A rotationally moulded HDPE spray tank needs a threaded outlet at its lowest point, and its mould can form no thread. The tank offers a flat 48 mm across, about 3 mm thick, with a 29 mm hole; 15 mm below that flat must be the outlet's mouth, which takes a cap with an M36 x 2 thread and seals on a strainer's rubber rim, 35.4 mm across, while the strainer's body, 23 mm across, reaches up inside. The head of liquid is only 0.03 bar, but farm chemicals stand on the joint for days, the cap comes off for every cleaning, and 2,000 tanks are made a year.

Hardly any glue holds on polyethylene, and a gasketed fitting is one more leak, so the neck is HDPE too and is spin-welded to the tank. Turning it from tube gives a clean M36 x 2 thread without a mould.

The bore is 25 mm, which passes the strainer with 1 mm all round. At the other end a 28.8 mm pilot centres the spinning neck in the tank's 29 mm hole. Round it lies the weld land, about 5 mm wide. A groove inside the land and a step outside it catch the molten flash and keep it out of the liquid.

A flange, 46 mm across and 4 mm thick, stiffens the weld. Six half-round notches in its edge take the welder's driver, so the thread isn't gripped. Between flange and mouth 11 mm are left for the cap.

The model, in CadQuery:

```python
"""Outlet neck, drawn upside down: its mouth is on top, at z = 0, and the tank's flat lies at z = -15."""

import cadquery as cq

OUTLET_D = 36
OUTLET_END = 70
OUTLET_DECK = 85

OUTLET_MOUTH = 25
NECK_FLANGE, NECK_FLANGE_T, NECK_PILOT, NECK_PILOT_LENGTH, NECK_PLAY = 5, 4, 2, 3, 0.2  # the pilot centres the spinning neck in the tank's hole
FLASH_STEP, FLASH_GROOVE, DRIVE_NOTCHES, DRIVE_NOTCH_D = (3.5, 1), (0.6, 1.5), 6, 6  # traps outside and inside the weld; the welder's driver takes the notches


def neck_profile(d, length):
    """The outside of a threaded neck, from its mouth at z = 0 down to the rim of its flange."""
    r = d / 2
    return [(r - 1, 0), (r, -1), (r, NECK_FLANGE_T - length), (r + NECK_FLANGE, NECK_FLANGE_T - length), (r + NECK_FLANGE, FLASH_STEP[1] - length)]


d = OUTLET_D
bore = OUTLET_MOUTH
length = OUTLET_DECK - OUTLET_END

land, pilot, end = d / 2 + NECK_FLANGE - FLASH_STEP[0], bore / 2 + NECK_PILOT - NECK_PLAY / 2, -length - NECK_PILOT_LENGTH

profile = [
    (bore / 2, 0),
    *neck_profile(d, length),
    (land, FLASH_STEP[1] - length),
    (land, -length),
    (pilot - FLASH_GROOVE[0], -length),
    (pilot - FLASH_GROOVE[0], -length - FLASH_GROOVE[1]),
    (pilot, -length - FLASH_GROOVE[1]),
    (pilot, end + 0.5),
    (pilot - 0.5, end),
    (bore / 2, end),
]
neck = cq.Workplane("XZ").polyline(profile).close().revolve(360, (0, 0, 0), (0, 1, 0))

notches = (
    cq.Workplane("XY")
    .polarArray(d / 2 + NECK_FLANGE, 0, 360, DRIVE_NOTCHES)
    .circle(DRIVE_NOTCH_D / 2)
    .extrude(end)
)

result = neck.cut(notches)
```
